Each foot of a robot's floor track has a levelling screw and two anchors, which people would trip over and spatter would clog. A cover is needed that comes off for re-levelling.

Datum: middle of the foot plate, on the floor; y points away from the track.

- Foot plate: 256.2 wide (x), 200 deep, 19 thick, with one M6 thread in the middle of each end face, at y = 0, z = 9.5.
- Levelling screw at x = 0, y = 45, its head up to z = 60; anchors at x = ±85, y = 45.
- A cross tube 152 wide and 51 high lies on the foot plate, with its top at z = 70; it comes in from the track and ends at y = −10.
- The track's beam stands at y = −113.
- The moving carriage passes at z = 155 and above.
- Nothing may reach beyond y = 160.
- Number needed: 1,200 a year.

At 1,200 a year this should be one blank with no welding. Laser-cut mild steel, 1.9 mm thick, folds into a front, a sloped top and two cheeks. It is tumbled and powder-coated.

The cheeks stand 256.2 mm apart inside, so they lie on the foot plate's ends. One M6 screw through each holds the cover, and both are reached from the side. The back is open, so the cover slides on over the cross tube.

The top is 140 mm high near the track, 15 mm below the carriage. From y = −40 it slopes to 95 mm at the front, which still leaves about 50 mm over the levelling screw's head. The front stands at y = 113.

The cheeks are bent from the front only up to z = 87. Above that they are free of the bend, so the top's fold and the cheeks' folds don't meet in one corner. The lower edge hangs 1 mm off the floor.

CAD program (OpenSCAD, mm):

```openscad
// Foot cover. Front, sloped top and two cheeks from one blank; the origin is the foot plate's.

$fn = 96;
eps = 0.01;

SHEET = 1.9;
CLEAR_6 = 6.6;

FOOT_PLATE_T = 19.05;
FOOT_PLATE_Y = 340;

w = 260;
top = 140;
knee = 95;
hem = 1;

inside = ceil(SHEET);
bend = SHEET + inside;
back = 252 - FOOT_PLATE_Y;
flat = 300 - FOOT_PLATE_Y;
front = 453 - FOOT_PLATE_Y;
half = w / 2;
relief = knee - 2 * bend;
drop = (top - knee) / (front - flat);
run_out = 5 * bend; // the outlines run past the sheet's open ends, where they are trimmed

// The section of a bent sheet, which lies inside the outline. Inside radii are one thickness, rounded up.
module folded() {
    difference() {
        offset(r = bend) offset(delta = -bend) children();
        offset(r = inside) offset(delta = -bend) children();
    }
}

// Extrudes a (y, z) outline along +X, starting at x.
module pad_x(x, depth) {
    translate([x, 0, 0])
        rotate([90, 0, 90])
            linear_extrude(depth) children();
}

module front_and_top() {
    pad_x(bend - half, w - 2 * bend)
        intersection() {
            folded()
                polygon([
                    [back - run_out, hem - run_out],
                    [front, hem - run_out],
                    [front, knee],
                    [flat, top],
                    [back - run_out, top]
                ]);
            translate([back, hem])
                square([front - back + 1, top - hem + 1]);
        }
}

module lower_wall() {
    translate([0, 0, hem])
        linear_extrude(relief - hem)
            intersection() {
                folded()
                    translate([-half, back - run_out])
                        square([w, front - back + run_out]);
                translate([-half - 1, back])
                    square([w + 2, front - back + 1]);
            }
}

module cheeks() {
    for (x = [-half, half - SHEET])
        pad_x(x, SHEET)
            polygon([
                [back, relief - eps],
                [front - 2 * bend, relief - eps],
                [front - 2 * bend, knee + 2 * bend * drop],
                [flat, top],
                [back, top]
            ]);
}

module foot_screws() {
    translate([0, 0, FOOT_PLATE_T / 2])
        rotate([0, 90, 0])
            cylinder(d = CLEAR_6, h = w + 2, center = true);
}

difference() {
    union() {
        front_and_top();
        lower_wall();
        cheeks();
    }
    foot_screws();
}
```
